A 24 V brake coil is wound on this former, then slipped into a ring-shaped groove in an iron body and potted there.

What it must suit:
- Groove: 31 mm inside, 47 mm outside, 22 mm deep. The finished coil must stay below the groove's mouth, where a moving plate passes at 0.15 mm.
- Winding: 1560 turns of 0.236 mm enamelled wire, which needs about 120 mm² of section.
- It insulates the wire from the iron on three sides. The outside stays open, for a connector on the coil.
- The wire is wound under tension and presses the ends apart.
- The coil gives off 7.7 W, next to a warm motor: about 100 °C.
- Output: 20,000 a year.

Every millimetre of plastic costs copper, so the former is a thin spool of glass-filled PBT, stiff enough for walls of about 1 mm at 100 °C. It is injection-moulded, with two slides forming the winding room.

It is 21 mm long in a 22 mm groove, so it ends 1 mm below the mouth. The bore of 31.2 mm slips over the inner pole and opens by half a degree for the core pin. The cheeks are 46.4 mm across, 0.3 mm clear of the outer wall.

The barrel is 33.2 mm across. Between the cheeks that leaves 19 x 6.6 mm, or 125 mm², for the wire.

Winding tension bends the cheeks at their roots. These are rounded 0.5 mm inside and 1.5 mm on the bore's side, so the wall keeps its thickness round the corner. Each cheek thins by 0.15 mm toward its rim, which lets the slides draw out.

The model, in OpenSCAD:

```openscad
// Brake bobbin.

$fn = 180;

COIL_ROOM_ID = 31;
BOBBIN_WALL = 1;
BOBBIN_D = 46.4;
BOBBIN_L = 21;
BOBBIN_PLAY = 0.2;
BOBBIN_ROOT_R = BOBBIN_WALL / 2;  // where barrel and cheeks meet
BOBBIN_MOUTH_R = BOBBIN_ROOT_R + BOBBIN_WALL;
ARC_STEPS = 16;

function xy(p) = [p[0], p[1]];
function unit(v) = v / norm(v);

// The points of an arc that rounds corner p between its neighbours a and b.
function rounded(a, p, b, radius) =
    let (
        u = unit(a - p),
        v = unit(b - p),
        half = acos(u * v) / 2,
        centre = p + unit(u + v) * radius / sin(half),
        from = p + u * radius / tan(half) - centre,
        start = atan2(from[1], from[0]),
        sweep = -sign(cross(u, v)) * (180 - 2 * half)
    )
    [for (i = [0 : ARC_STEPS])
        let (angle = start + sweep * i / ARC_STEPS)
        centre + radius * [cos(angle), sin(angle)]];

// A section to revolve about z, from [r, z] points; a third number rounds that corner.
module half_section(points) {
    n = len(points);
    polygon([
        for (i = [0 : n - 1])
            let (p = points[i])
            each len(p) == 3
                ? rounded(xy(points[(i + n - 1) % n]), xy(p), xy(points[(i + 1) % n]), p[2])
                : [p]
    ]);
}

bore = (COIL_ROOM_ID + BOBBIN_PLAY) / 2;
rim = BOBBIN_D / 2;
barrel = bore + BOBBIN_WALL;
lean = BOBBIN_L * tan(0.5);

rotate_extrude()
    half_section([
        [bore + lean, 0, BOBBIN_MOUTH_R],
        [rim, 0],
        [rim, BOBBIN_WALL - 0.15],
        [barrel, BOBBIN_WALL, BOBBIN_ROOT_R],
        [barrel, BOBBIN_L - BOBBIN_WALL, BOBBIN_ROOT_R],
        [rim, BOBBIN_L - BOBBIN_WALL + 0.15],
        [rim, BOBBIN_L],
        [bore, BOBBIN_L, BOBBIN_MOUTH_R]
    ]);
```
